Balls of 4 mm carry the table of a small linear slider, and this strip is their fixed track, one on each side of an aluminium body 210 mm long with castings bolted over both ends; 10,000 are needed a year. Measured from the ball's centre, the body's seat has two 45° flanks that would meet 4.2 mm behind it and a floor at 3.4 mm, and the body's lips close over the strip's front 0.9 mm behind the centre, beyond 2.45 mm above and below. Each ball presses with up to 134 N at 45°, upward or downward, in greased and lightly dusty surroundings.

A 134 N point load that reverses needs a hard track, so the strip is 100Cr6, milled from bar, broached, hardened and polished. The groove is a Gothic arch of two 2.1 mm radii, which touches a 4 mm ball at 45° both above and below; one row then carries in either direction.

The section is 5.8 mm high in front and narrows along two 45° flanks to a flat back 3.3 mm from the ball's centre. That leaves 0.1 mm behind it, so the strip centres itself on its flanks. I grind those flanks from the groove, because they alone decide where the track lies. About 1.3 mm of steel remains behind the groove's deepest line, and the aluminium flanks back it up.

Beside the groove a flat of 1.1 mm is left above and below, and the lips grip its outer 0.45 mm. The length is 209 mm, so the strip never holds a casting off the body. Each end of the groove has a ramp, 0.3 mm deep over 1.5 mm.

The model, in build123d:

```python
"""Body raceway."""

from math import atan2, degrees, radians, sin
from build123d import *

stroke = 100
overtravel = 3
stop_reach = 52  # table centre to the end of the body, at either stop
body_length = stroke + 2 * (overtravel + stop_reach)
strip_length = body_length - 1  # the strip ends short of the body's end faces, where the castings are bolted on
ball_d = 4
arch_r, contact_angle = 2.1, 45
race_face, race_land, race_back = 0.9, 1.3, 3.3  # across, from the ball's centre
race_half, race_back_half = 2.9, 0.9  # up and down from it
entry_depth, entry_length = 0.3, 1.5  # the ramp that leads the balls into each end of a groove


def outline(points, plane=Plane.XY):
    """A face through (u, v) or (u, v, corner radius)."""
    with BuildSketch() as shape:
        Polygon(*[p[:2] for p in points], align=None)
        for p in points:
            if len(p) > 2:
                fillet(shape.vertices().sort_by_distance((*p[:2], 0))[0], p[2])
    return plane * shape.sketch


arch_shift = (arch_r - ball_d / 2) * sin(radians(contact_angle))


def race_corners():
    return [(race_face, -race_half), (race_land, -race_half), (race_back, -race_back_half), (race_back, race_back_half), (race_land, race_half), (race_face, race_half)]


length = strip_length

with BuildPart() as strip:
    with BuildSketch(Plane.YZ):
        with Locations((-arch_shift, arch_shift)):
            Circle(arch_r)
        with Locations((-arch_shift, -arch_shift)):
            Circle(arch_r, mode=Mode.INTERSECT)
    groove = extrude(amount=length, mode=Mode.PRIVATE)
    extrude(outline(race_corners(), Plane.YZ), length)
    add(groove, mode=Mode.SUBTRACT)
    for x, way in ((0, 1), (length, -1)):
        with Locations(Location((x, entry_depth, 0), (0, 0, -way * degrees(atan2(entry_depth, entry_length))))):
            Cylinder(ball_d / 2, 4 * entry_length, rotation=(0, 90, 0), mode=Mode.SUBTRACT)

result = strip.part
```
